Design the spacer that carries a coupling plate above the top of a towing robot. Eight of them stand on a 5 mm aluminium top plate, in four pairs. On them lie a 2 mm aluminium deck sheet and then a 15 mm plastic plate that a cart pushes against.

Take the top plate's upper face as z = 0; the deck sheet's underside is at z = 40. One M6 countersunk screw comes down through plate and sheet on each spacer's axis and reaches 13 mm below the sheet.

The cart can push with 520 N sideways at z = 55. Assume that only two spacers take it. The top plate gets painted after the spacers are on. It's indoors, with the odd spill kept out by the deck. We need 1,200 a year.

Each pillar takes 260 N at 55 mm above its foot, or 14.3 N·m. A solid 20 mm round has a section modulus of 785 mm³, so the stress at the foot is 18 N/mm². That leaves room for the softening that a weld causes in 6061.

Aluminium lets the pillar be welded straight to the top plate, so no screw heads are needed underneath. It is sawn from 20 mm bar to 40 mm, with no turning.

The M6 thread is 16 mm deep for a screw that enters 13 mm, and the tapping hole goes 4 mm deeper. I drill and tap after welding: the threads are then placed from the finished plate, and weld distortion doesn't shift them against the holes in the coupling plate. The hole stops halfway, so the foot, where the bending is greatest, stays solid.

CAD program (CadQuery, mm):

```python
"""Deck pillar. Takes the cart's push and weight from the coupling plate to the top plate."""

import cadquery as cq

BODY_TOP = 383
COVER_T = 2
DECK_TOP = 425
PILLAR_D = 20
PITCH = {3: 0.5, 4: 0.7, 5: 0.8, 6: 1, 8: 1.25, 12: 1.75}

PILLAR_H, PILLAR_THREAD = DECK_TOP - COVER_T - BODY_TOP, 16

pillar = (
    cq.Workplane("XY")
    .circle(PILLAR_D / 2)
    .extrude(PILLAR_H)
    .faces(">Z")
    .workplane()
    .hole(6, PILLAR_THREAD)
    .faces(">Z")
    .workplane()
    .hole(6 - PITCH[6], PILLAR_THREAD + 4)
)

result = pillar
```
